- Rocks about a cam shaft and carries the pawl that turns it, when a lineman charges the closing spring by hand.
- Datum: the shaft's axis and the ratchet wheel's rear face.
- It turns on a bronze bush, 25 × 28 × 10 mm, between the wheel and a bearing 11 mm behind it.
- Pawl and link share a 10 mm pin, 50 mm from the axis. The pawl is 10 mm thick and lies in the wheel's plane. The link is 6 mm thick, its front face 9.5 mm behind the datum.
- The pawl's return spring ends on a 5 mm post, 66 mm from the axis and 40° ahead of the pin in the driving direction.
- The swing is 58°. The shaft asks 33 N·m. The pawl pushes at 35 mm radius, and the link meets the arm at 60° or more.
- 600 a year.

Two forces act on one pin from opposite sides of this plate: the pawl with 33 / 0.035 = 940 N in front, and the link with 33 / (0.050 × sin 60°) = 760 N behind. They try to tilt the pin in its hole, so the plate's thickness matters.

Between link and wheel there are 9.5 mm, and I use 8. The tilting moment is about 940 × 10 + 760 × 7.5 = 15,100 N·mm, which gives 6 × 15,100 / (10 × 8²) = 142 MPa at the hole's edges. S355 bears that.

The outline is flat, so it is laser-cut, then bored for the bush and reamed for the pins. The hub is 44 mm across, leaving 8 mm round the bush. A second, slimmer arm holds the spring's post. It swings with the pawl, so the spring keeps its pull through the whole stroke.

The model, in CadQuery:

```python
"""Pawl carrier. The shaft's axis is z; z = 0 is the plate's rear face, 9 mm behind the ratchet wheel's, and z runs toward the wheel."""

from math import acos, atan2, cos, degrees, hypot, radians, sin
import cadquery as cq


def polar(radius, angle, centre=(0, 0)):
    return centre[0] + radius * cos(radians(angle)), centre[1] + radius * sin(radians(angle))


def heading(a, b):
    return degrees(atan2(b[1] - a[1], b[0] - a[0]))


def seen_from(origin, point):
    return point[0] - origin[0], point[1] - origin[1]


PIN_D = 10
CAM = (-50, 376)
CARRIER_T = 8
CARRIER_R = 50
CARRIER_DOWN = -80
CARRIER_BUSH = 28
PAWL_TAIL = 16
POST_PIN = 5
RETURN_SPAN = 45
DRIVE_PAWL = polar(CARRIER_R, CARRIER_DOWN, CAM)


def spring_posts(pivot, arm, angle, way, span=RETURN_SPAN):
    """The post on a lever, and the one toward which its spring draws it."""
    return polar(arm, angle, pivot), polar(span, way, polar(arm, angle, pivot))


DRIVE_POSTS = spring_posts(DRIVE_PAWL, PAWL_TAIL, CARRIER_DOWN, CARRIER_DOWN - 110)
O = (0, 0)


def arm(boss, point, d, thickness):
    """A boss at the origin and a tapered arm to a point, rounded there to a diameter."""
    way, spread = heading(O, point), degrees(acos((boss - d) / 2 / hypot(*point)))
    return (
        cq.Workplane("XY")
        .moveTo(*polar(boss / 2, way + spread))
        .threePointArc(polar(boss / 2, way + 180), polar(boss / 2, way - spread))
        .lineTo(*polar(d / 2, way - spread, point))
        .threePointArc(polar(d / 2, way, point), polar(d / 2, way + spread, point))
        .close()
        .extrude(thickness)
    )


pin, post = seen_from(CAM, DRIVE_PAWL), seen_from(CAM, DRIVE_POSTS[1])
carrier = arm(44, pin, 24, CARRIER_T).union(arm(44, post, 14, CARRIER_T))
for d, point in ((CARRIER_BUSH, O), (PIN_D, pin), (POST_PIN, post)):
    carrier = carrier.cut(cq.Workplane("XY").moveTo(*point).circle(d / 2).extrude(CARRIER_T))

result = carrier
```
